A camera gimbal of about 2 kg has to hang from this part, which itself rests on rubber balls. Datum: the gimbal's vertical axis.

- Eight balls, 17 mm across, 1.4 N/mm each, with 9 mm necks that snap into holes in sheet about 2 mm thick. They stand on a 76 mm radius, 9 degrees either side of 45, 135, 225 and 315 degrees.
- Under the balls lies a fixed ring, inside radius 67 mm, outside 85. If a ball tears, the gimbal must not fall.
- The pan motor's end ring, 55 mm across, lies against the underside. Screws from above go into its threads: M2.5 on a 24.75 mm radius at 90, 210 and 330 degrees.
- A slip ring, 12.4 mm across, drops in at the centre, with M2.5 screws at x ±10. A bush for an 8 mm hole passes a cable at (−3, 13.5).

Allow for 3 g on landing. It must bend much less than the rubber. We build 25 a year.

Laser-cut 7075-T6 sheet, 2 mm thick, suits the balls' necks and the small number. The shape is a 63 mm disc over the motor ring, with four arms 18 mm wide. Each arm ends in a short crosspiece that holds two balls.

The arms reach out over the fixed ring to a radius of about 84 mm. The gimbal's weight therefore presses the balls together, and if one tears, the arm comes down on the ring.

At 3 g an arm carries about 15 N, 44 mm from the disc's edge. That is 650 N mm on 12 mm³, or 54 MPa. At rest the arm's tip bends about 0.16 mm, while the rubber sinks nearly 2 mm, so the rubber sets the suspension's frequency.

The slip ring's hole is 12.7 mm, and the cable bush sits in one of 8.1 mm.

The model, in build123d:

```python
"""Damper plate."""

import math
from build123d import *

CLEAR = {2: 2.4, 2.5: 2.9, 3: 3.4, 4: 4.5}  # ISO 273 medium
MOUNT_T, MOUNT_ARM, DAMPER_R, DAMPER_SPREAD = 2, 18, 76, 9  # eight balls of 1.4 N/mm sink 2 mm: 12 Hz, against rotors at 40 Hz
DAMPER_D = 17
DAMPER_NECK = 9
PILOT_D = 8
CAN_D = 55
RING_SCREW_R = 24.75
LID_SCREW_ANGLES = (90, 210, 330)
UP = (0, 0, 1)


def sin(angle):
    return math.sin(math.radians(angle))


def cos(angle):
    return math.cos(math.radians(angle))


def polar(r, angle):
    return r * cos(angle), r * sin(angle)


def pierce(d, places):
    """Round holes in the sketch being drawn."""
    with Locations(*places):
        Circle(d / 2, mode=Mode.SUBTRACT)


def cut_from_sheet(blank, thickness):
    with BuildPart() as plate:
        extrude(blank, thickness, dir=UP)
    return plate.part


DAMPER_PAIRS = [[polar(DAMPER_R, a + s * DAMPER_SPREAD) for s in (-1, 1)] for a in (45, 135, 225, 315)]
DAMPERS = [p for pair in DAMPER_PAIRS for p in pair]
SLIP_D = 12.4
SLIP_PITCH = 20
PAN_LEAD_AT = (-3, 13.5)

with BuildSketch() as plate:
    Circle(CAN_D / 2 + 4)
    for first, second in DAMPER_PAIRS:
        middle = (Vector(first) + Vector(second)) / 2
        SlotCenterPoint(middle * 0.45, middle * 0.9, MOUNT_ARM)
        SlotCenterPoint(middle, first, DAMPER_D)
    pierce(DAMPER_NECK, DAMPERS)
    pierce(CLEAR[2.5], [polar(RING_SCREW_R, a) for a in LID_SCREW_ANGLES] + [(s * SLIP_PITCH / 2, 0) for s in (-1, 1)])
    pierce(SLIP_D + 0.3, [(0, 0)])
    pierce(PILOT_D + 0.1, [PAN_LEAD_AT])

result = cut_from_sheet(plate.sketch, MOUNT_T)
```
